Upper shell of a 10 kg underwater pool cleaner. It closes the flooded hull and carries everything on top. Frame in mm: x from the centre, y rearward, z up.

- Chassis rim, outside: y −231.6 to 208.1, x ±177.5, top edge z 109 to 144; screws from below at (±114,−144.5), (±124,118), z 174.
- Basket 208×150, corners 18, centre y −68, hanging at z 209.
- Rotary outlet valve (diverter): axis (0,62), top z 190.5, open in two opposite quarters (+x+y and −x−y), radii 6 to 34.5; needs a fixed counterpart. Its drive pinion at (42.4,23.9), top z 190.5, must be kept from rising off its shaft.
- Prop from below: (0,11.5), z 206.
- Cable, 6 mm, under the deck: along y at x −128, z 197.
- Screws: handle (±142,−129), (±128,−150), z 217; surround (±136,−62,228), (±124,76,252), (±50,122,261); outlet cover (±58,76), (±58,95), z 257.
- Light bar 166×10 at z 143.5, its screws from behind at x ±69; control housing 134×37, plus 6 mm bosses at (±22,±21) from its middle, at (0,−197,170), tilted 36°; charging pins (52,−165), (66,−165), z 191; latch bolt 12 wide at (0,−160), z 230 to 234.
- 200 N on the handle, 2 kPa suction below, sun, chlorine. 40,000 yearly.

The shell has to be a lid for the suction room and a frame for the parts above it. I mould band, deck and front trough as one ASA piece with 3 mm walls, so the largest joints left to leak are the chassis rim and the basket's seat. ASA stands the sun.

The deck lies at z 209 with a 209 × 151 mm opening for the basket. Suction of 2 kPa on about 0.09 m² pulls it down with some 180 N, and the prop keeps that load off the valve. Over the valve, a collar has a 2.5 mm floor with two open quarters, 0.5 mm above the turning part.

Fourteen hollow towers take the upper screws from below. They are closed at the top, which keeps their walls near 2.5 mm and hides the screw heads. Three 3.5 mm holes let air out as the robot sinks, at the price of a little unfiltered water while the pump runs. The tool opens vertically, and two front slides form the light bar's slot and the latch window.

CAD program (FreeCAD, mm):

```python
"""Body."""

import math

import FreeCAD as App
import Part
from FreeCAD import Vector

WALL, DRAFT, SLIGHT = 3, 1, 0.7  # wall; usual draft; draft of bores and running faces
PILOT = 3.3
CLEAR = 4.6
BOSS = 9
SMALL_CLEAR = 3.2
TOWER_WALL = 2.5
TOWER_BORE = 9
SIDES = (1, -1)  # left, right
MODULE = 1.5
FACE_WIDTH = 8
PINION_TEETH = 14
DIVERTER_TEETH = 62

XY = App.Placement()
XZ = App.Placement(Vector(0, 0, 0), App.Rotation(Vector(1, 0, 0), 90))  # normal -y
YZ = App.Placement(Vector(0, 0, 0), App.Rotation(Vector(1, 1, 1), 120))  # normal +x


def polar(centre, radius, angle):
    return centre[0] + radius * math.cos(math.radians(angle)), centre[1] + radius * math.sin(math.radians(angle))


KNOTS = (0, 50, 98, 128, 153, 180, 218, 268, 332, 400, 462, 508, 550, 592, 640)
DECK_Z = 209
SEAM = [(0, -235, 106), (52, -234.5, 107), (104, -232, 111), (138, -227, 119), (162, -213, 130), (176, -180, 141), (180, -132, 139), (181, -72, 137), (181, 0, 133), (179, 76, 127), (172, 146, 120), (148, 191, 117), (100, 208, 116), (50, 211, 116), (0, 212, 116)]
BELT = [(0, -232, 157), (52, -231.5, 157), (102, -227, 156), (134, -220, 156), (158, -207, 157), (174, -178, 159), (179, -132, 161), (179, -72, 164), (177, 0, 167), (172, 76, 172), (165, 142, 179), (143, 182, 184), (96, 197, 184), (50, 200, 185), (0, 201, 185)]
EAVE = [(0, -229, 165), (52, -228, 165), (100, -221, 165), (131, -214, 165), (156, -203, 166), (172, -176, 168), (176, -130, 170), (176, -72, 173), (174, 0, 178), (168, 76, 182), (161, 141, 189), (139, 179, 194), (94, 193, 194), (50, 196, 195), (0, 197, 195)]
DECK = [(x, y, DECK_Z) for x, y in ((0, -163), (48, -163), (90, -162), (114, -159), (131, -151), (141, -134), (146, -105), (148, -60), (148, 0), (145, 62), (137, 115), (118, 148), (84, 162), (44, 165), (0, 166))]
BODY_SCREWS = [(s * x, y, 174) for s in SIDES for x, y in ((114, -144.5), (124, 118))]  # reached from below
DECK_VENTS = [(115, -110), (-115, -110), (0, 140)]
DECK_CLIPS = [(-128, -95), (-128, -20)]
PANEL_AT = (0, -197, 170)
PANEL_TILT = 36
PANEL = App.Placement(Vector(*PANEL_AT), App.Rotation(Vector(1, 0, 0), PANEL_TILT))
PANEL_SCREWS = [(s * x, t * y) for x, y in ((64, 10), (22, 21)) for s in SIDES for t in SIDES]
CHEEK_AT, CHEEK_NORMAL = (87, -221, 153), (-0.65, -0.36, 0.67)
COAMING_Y, COAMING_Z, COAMING_HALF, CATCH = -160, 239, 120, (16, 218, 234)
BAR = (168, 150, 10)
BAR_Z = 143.5
BAR_Y = -233.6
BAR_R = 1100
BAR_DEPTH, BAR_SCREWS, BAR_TAB = 9, (69, -69), -219.4
PORT_X, PORT_WIDTH, PORT_Z, CONTACTS = 59, 32, (191, 227), [(52, -165), (66, -165)]
SURROUND_SCREWS = [(s * x, y, z) for s in SIDES for x, y, z in ((136, -62, 228), (124, 76, 252), (50, 122, 261))]
HANDLE_SCREWS = [(s * x, y, 217) for s in SIDES for x, y in ((142, -129), (128, -150))]
OUTLET_SCREWS = [(s * 58, y, 257) for s in SIDES for y in (76, 95)]
BASKET = (208, 150)
BASKET_Y = -68
BASKET_CORNER = 18
PUMP = (0, 62)
SHROUD_R = 38.5
DIVERTER_GEAR_Z = 182.5
VALVE_Z, VALVE_R, VALVE_SPOKE = DIVERTER_GEAR_Z + FACE_WIDTH + 0.5, 34.5, 3  # the seat of the valve that shuts the top outlet
ACTUATOR_ANGLE = -42
ACTUATOR = polar(PUMP, MODULE * (DIVERTER_TEETH + PINION_TEETH) / 2, ACTUATOR_ANGLE)


def lean(height, draft=DRAFT):
    return abs(height) * math.tan(math.radians(draft))


def level(x=0, y=0, z=0):
    return App.Placement(Vector(x, y, z), App.Rotation())


def turned(profile, at=XY):
    """A section of (radius, height) points, revolved."""
    points = [Vector(r, 0, z) for r, z in profile]
    section = Part.Face(Part.makePolygon(points + points[:1]))
    return section.revolve(Vector(0, 0, 0), Vector(0, 0, 1), 360).transformed(at.toMatrix())


def peg(d, start, end, at=XY, draft=DRAFT):
    """A round boss or hole, d across at start and narrowing toward end."""
    return turned([(0, start), (d / 2, start), (d / 2 - lean(end - start, draft), end), (0, end)], at)


def rounded(corners, z=0, grow=0):
    """An outline through anticlockwise corners (x, y) or (x, y, radius), moved outward by grow."""
    edges, spots = [], [Vector(c[0], c[1], z) for c in corners]
    ends = []
    for k, corner in enumerate(corners):
        come = (spots[k] - spots[k - 1]).normalize()
        go = (spots[(k + 1) % len(spots)] - spots[k]).normalize()
        turn = math.atan2(come.cross(go).z, come.dot(go))
        out = Vector(come.y + go.y, -come.x - go.x, 0).normalize()
        spot = spots[k] + out * (grow / math.cos(turn / 2))
        radius = max(corner[2] + math.copysign(1, turn) * grow, 0.3) if corner[2:] and corner[2] else 0
        reach = radius * abs(math.tan(turn / 2))
        middle = spot - out * math.copysign(radius / math.cos(turn / 2) - radius, turn)
        ends.append((spot - come * reach, middle, spot + go * reach, radius))
    for before, (start, middle, end, radius) in zip(ends[-1:] + ends, ends):
        edges.append(Part.makeLine(before[2], start))
        if radius:
            edges.append(Part.Arc(start, middle, end).toShape())
    return Part.Wire(edges)


def oblong(size, radius=0):
    return [(s * size[0] / 2, t * size[1] / 2, radius) for s, t in ((1, -1), (1, 1), (-1, 1), (-1, -1))]


def prism(corners, start, end, at=XY, draft=0, grow=0):
    """An outline at start, drawn to end and narrowing by the draft."""
    clockwise = sum(a[0] * b[1] - a[1] * b[0] for a, b in zip(corners, corners[1:] + corners[:1])) < 0
    corners = corners[::-1] if clockwise else corners
    outline = rounded(corners, start, grow)
    if draft:
        solid = Part.makeLoft([outline, rounded(corners, end, grow - lean(end - start, draft))], True, True)
    else:
        solid = Part.Face(outline).extrude(Vector(0, 0, end - start))
    return solid.transformed(at.toMatrix())


def pad(size, start, end, at=XY, radius=0, draft=DRAFT, grow=0):
    """A rib, block or pocket of that size at start, narrowing toward end."""
    return prism(oblong(size, radius), start, end, at, draft, grow)


def tower(x, y, top, base, d=TOWER_BORE):
    """A hollow screw tower that is closed at top: its outside, and its bore with the screw's hole."""
    way = math.copysign(1, top - base)
    seat, spread = top - way * WALL, lean(top - base, SLIGHT)
    bore = [(0, base - way), (d / 2 + spread, base - way), (d / 2, seat), (CLEAR / 2, seat), (CLEAR / 2, top + way), (0, top + way)]
    return peg(d + 2 * (TOWER_WALL + spread), base, top, level(x, y), SLIGHT), turned(bore, level(x, y))


def cable_clip(x, y, root, z, d):
    """A fork that stands on root, and grips a cable which runs along y at the height z."""
    way = math.copysign(1, z - root)
    fork = pad((d + 6.6, 2.4), root, z + way * d, level(x, y))
    return fork.cut(pad((d - 0.2, 4), z - way * (d / 2 + 0.2), z + way * (d + 1), level(x, y), draft=-0.55))


def boss(x, y, end, root, d=BOSS):
    """A screw boss, d across at its free end."""
    return peg(d, end, root, level(x, y), -SLIGHT)


def pilot(x, y, mouth, floor, d=PILOT):
    """The cored hole of a tapping screw, d across at half its depth."""
    way, taper = math.copysign(1, floor - mouth), lean(floor - mouth, 0.55) / 2
    return turned([(0, mouth - way), (d / 2 + 0.4, mouth - way), (d / 2 + 0.4, mouth), (d / 2 + taper, mouth + way * 0.6), (d / 2 - taper, floor), (0, floor)], level(x, y))


def shift(ring, inward=0, up=0, z=None):
    """A half ring, moved inward in plan and up, or laid flat at z."""
    around = [(-ring[1][0], ring[1][1]), *ring, (-ring[-2][0], ring[-2][1])]
    flat = [Vector(p[0], p[1], 0) for p in around]
    ways = [(p - a).normalize() + (b - p).normalize() for a, p, b in zip(flat, flat[1:], flat[2:])]
    return [(p[0] - inward * w.y / w.Length, p[1] + inward * w.x / w.Length, p[2] + up if z is None else z) for p, w in zip(ring, ways)]


def rail(ring, side=1):
    """A cubic spline through a half ring at the KNOTS, which crosses the middle plane squarely."""
    points = [Vector(side * x, y, z) for x, y, z in ring]
    u = KNOTS[:1] + KNOTS + KNOTS[-1:]
    # each inner point is a weighted mean of three poles: solve for the poles
    steps = [(points[0] + Vector(points[1].x / 3, 0, 0), 0)]
    for i in range(1, len(points) - 1):
        k0, k1, k2, k3, k4 = u[i - 1:i + 4]
        before = (k3 - k2) ** 2 / ((k3 - k0) * (k3 - k1))
        after = (k2 - k1) ** 2 / ((k4 - k1) * (k3 - k1))
        known, share = steps[-1]
        pivot = 1 - before - after - before * share
        steps.append(((points[i] - known * before) * (1 / pivot), after / pivot))
    poles = [points[-1], points[-1] + Vector(points[-2].x / 3, 0, 0)]
    for known, share in reversed(steps):
        poles.append(known - poles[-1] * share)
    poles.append(points[0])
    curve = Part.BSplineCurve()
    curve.buildFromPolesMultsKnots(poles[::-1], [4] + [1] * (len(KNOTS) - 2) + [4], [float(k) for k in KNOTS], False, 3)
    return curve


def sewn(faces):
    skin = Part.makeCompound(faces)
    skin.sewShape()
    solid = Part.makeSolid(skin.Shells[0])
    if solid.Volume < 0:
        solid.reverse()
    return solid


def hull(rings):
    """A solid through rings, of which the first and the last are flat."""
    left, right = ([rail(ring, side) for ring in rings] for side in SIDES)
    ends = [Part.Face(Part.Wire([left[k].toShape(), right[k].toShape()])) for k in (0, -1)]
    return sewn(ruled(left) + ruled(right) + ends)


def ruled(rails):
    return [a.makeRuledSurface(b).toShape() for a, b in zip(rails, rails[1:])]


def skirt_rings(t=WALL):
    """The foot and the top of the body's skirt, t inside it."""
    return [shift(SEAM, t - 0.05, -2), shift(BELT, 3.1 * t / WALL, -0.7 * t / WALL)]


def body_form(t=0):
    """Band and deck of the body, or what lies t inside them."""
    k = t / WALL
    rings = [shift(BELT, 3.1 * k, -0.7 * k), shift(EAVE, 3.2 * k, -4.4 * k), shift(EAVE, 3.6 + 1.8 * k, -2.7 * k), shift(DECK, 1.2 * k, -t)]
    if t > 0:
        return hull([shift(SEAM, t, z=60), *skirt_rings(t), *rings[1:]])
    return hull([shift(SEAM, 40, z=90), shift(SEAM, 8), shift(SEAM, t), *rings])


def fascia(t=0):
    """The trough under the handle and the niche of the charging port, grown by t."""
    low, high = (PANEL.multVec(Vector(0, v, -t)) for v in (-30 - t / 3, 31 + t / 3))
    trough = prism([(-260, low.z - 1), (low.y, low.z), (high.y, high.z), (COAMING_Y + t, DECK_Z + 1 - t), (COAMING_Y + t + 1, 260), (-260, 260)], -170, 170, YZ)
    for s in SIDES:
        normal = Vector(s * CHEEK_NORMAL[0], *CHEEK_NORMAL[1:]).normalize()
        cheek = App.Placement(Vector(s * CHEEK_AT[0], *CHEEK_AT[1:]) - normal * t, App.Rotation(Vector(0, 0, 1), normal))
        inside = Part.makeBox(1000, 1000, 1000, Vector(-500, -500, 0)).transformed(cheek.toMatrix())
        trough = trough.common(inside)
    niche = pad((PORT_WIDTH, 20), PORT_Z[0] - t, DECK_Z + 4, level(PORT_X, COAMING_Y - 10.5), 0, -DRAFT, t)
    return trough.fuse(niche).removeSplitter()


def bar_outline(grow=0, start=-BAR_Y + 4):
    """The light bar's slot, from start in front of it."""
    top, bottom, high = BAR[0] / 2, BAR[1] / 2, BAR[2] / 2
    corners = [(-bottom, -high), (bottom, -high), (top - 1, high - 3), (top - 1, high), (1 - top, high), (1 - top, high - 3)]
    return prism(corners, start, -BAR_Y - 22, XZ * level(0, BAR_Z), SLIGHT, grow + lean(start + BAR_Y, SLIGHT))


def bar_barrel(t):
    return peg(2 * (BAR_R - t), BAR_Z - 20, BAR_Z + 20, level(0, BAR_Y + BAR_R), 0)


def bar_slot(start=-BAR_Y + 4):
    """The light bar's room, with the holes of its screws."""
    holes = [peg(SMALL_CLEAR, -BAR_Y - 8, -BAR_TAB - 0.5, XZ * level(x, BAR_Z), 0) for x in BAR_SCREWS]
    return bar_outline(start=start).cut(bar_barrel(BAR_DEPTH)).fuse(holes)


def catch_window(start=-COAMING_Y + 3):
    return pad((CATCH[0], CATCH[2] - CATCH[1]), start, -COAMING_Y - 6, XZ * level(0, (CATCH[1] + CATCH[2]) / 2), 2, DRAFT, lean(start + COAMING_Y))


def panel_opening():
    """The fascia's hole for the window's rim, with notches for the bosses on its long sides."""
    def hole(x, half, low, high):
        corners = [PANEL.multVec(Vector(x + s * half, y, 0)) + Vector(0, 0, 3) for s, y in ((-1, low), (1, low), (1, high), (-1, high))]
        return Part.Face(Part.makePolygon(corners + corners[:1])).extrude(Vector(0, 0, -9))
    return [hole(0, 67.2, -18.7, 20.9), *(hole(s * PANEL_SCREWS[-1][0], 3.5, -24.3, 26.5) for s in SIDES)]


def body_towers():
    return [tower(*p, DECK_Z - 30) for p in SURROUND_SCREWS + HANDLE_SCREWS + OUTLET_SCREWS]


def outlet_duct():
    """The collar from the diverter up to the outlet cover."""
    collar = peg(2 * (SHROUD_R + 1.5), DECK_Z - 12, 300, level(*PUMP), SLIGHT)
    return collar.cut(prism([(10, 252), (110, 282), (110, 310), (10, 310)], -60, 60, YZ))


def outlet_bore(grow=0):
    return peg(2 * (SHROUD_R - 2.5 + grow), VALVE_Z + 2.5 - grow, 300, level(*PUMP), -0.55)


def valve_openings(centre):
    """Two opposite quarters, in the diverter's roof and in the collar's floor: a quarter turn shuts them."""
    ring = turned([(6, VALVE_Z - 5), (VALVE_R, VALVE_Z - 5), (VALVE_R, VALVE_Z + 5), (6, VALVE_Z + 5)], level(*centre))
    return [ring.common(pad((40, 40), VALVE_Z - 6, VALVE_Z + 6, level(*(c + s * (20 + VALVE_SPOKE / 2) for c in centre)), draft=0)) for s in SIDES]


towers = body_towers()

room = body_form(WALL)
room = room.cut([fascia(WALL), *(boss(x, y, z, DECK_Z) for x, y, z in BODY_SCREWS), *(boss(x, y, PORT_Z[0] - 7, PORT_Z[0], 7) for x, y in CONTACTS)])
room = room.cut(peg(2 * SHROUD_R + 1, VALVE_Z, DECK_Z, level(*PUMP), -SLIGHT))
room = room.cut(pad((16, 2.4), DECK_Z, VALVE_Z + 0.3, level(*ACTUATOR)))  # keeps the diverter's pinion on its shaft
room = room.cut([cable_clip(x, y, DECK_Z, DECK_Z - 12, 6) for x, y in DECK_CLIPS])
room = room.cut([pad((9, 5), BAR_Z - 4, BAR_Z + 7, level(x, BAR_TAB - 2.55), draft=-SLIGHT).common(bar_barrel(BAR_DEPTH)) for x in BAR_SCREWS])

front = COAMING_Y - 1
left_end, right_end = Vector(-COAMING_HALF, front, DECK_Z + 15), Vector(COAMING_HALF, front, DECK_Z + 15)
crown = Part.Arc(left_end, Vector(0, front, COAMING_Z), right_end).toShape()
foot = Part.makePolygon([right_end, Vector(COAMING_HALF + 1, front, DECK_Z - 6), Vector(-COAMING_HALF - 1, front, DECK_Z - 6), left_end])
coaming = Part.Face(Part.Wire([crown] + foot.Edges)).extrude(Vector(0, 8, 0))
coaming = coaming.common(prism([(COAMING_Y - 2, 190), (COAMING_Y + 4.6, 190), (COAMING_Y + 3.8, 245), (COAMING_Y - 2, 245)], -130, 130, YZ))

body = body_form()
body = body.fuse([coaming, outlet_duct(), *(outside for outside, bore in towers)])
body = body.cut(fascia())
body = body.cut(room)
body = body.cut([outlet_bore(), *valve_openings(PUMP), *panel_opening(), bar_slot(), catch_window(), *(bore for outside, bore in towers)])
body = body.cut(pad(BASKET, DECK_Z + 1, DECK_Z - 4, level(0, BASKET_Y), BASKET_CORNER, 0, 0.5))
body = body.cut([peg(3.5, DECK_Z + 1, DECK_Z - 4, level(*p), 0) for p in DECK_VENTS])  # they let the air out as it sinks
body = body.cut([pilot(x, y, z, DECK_Z - 5, PILOT - 0.2) for x, y, z in BODY_SCREWS] + [peg(3, PORT_Z[0] + 1, PORT_Z[0] - 8, level(*p), 0) for p in CONTACTS])

result = body.removeSplitter()
Part.show(result)
```
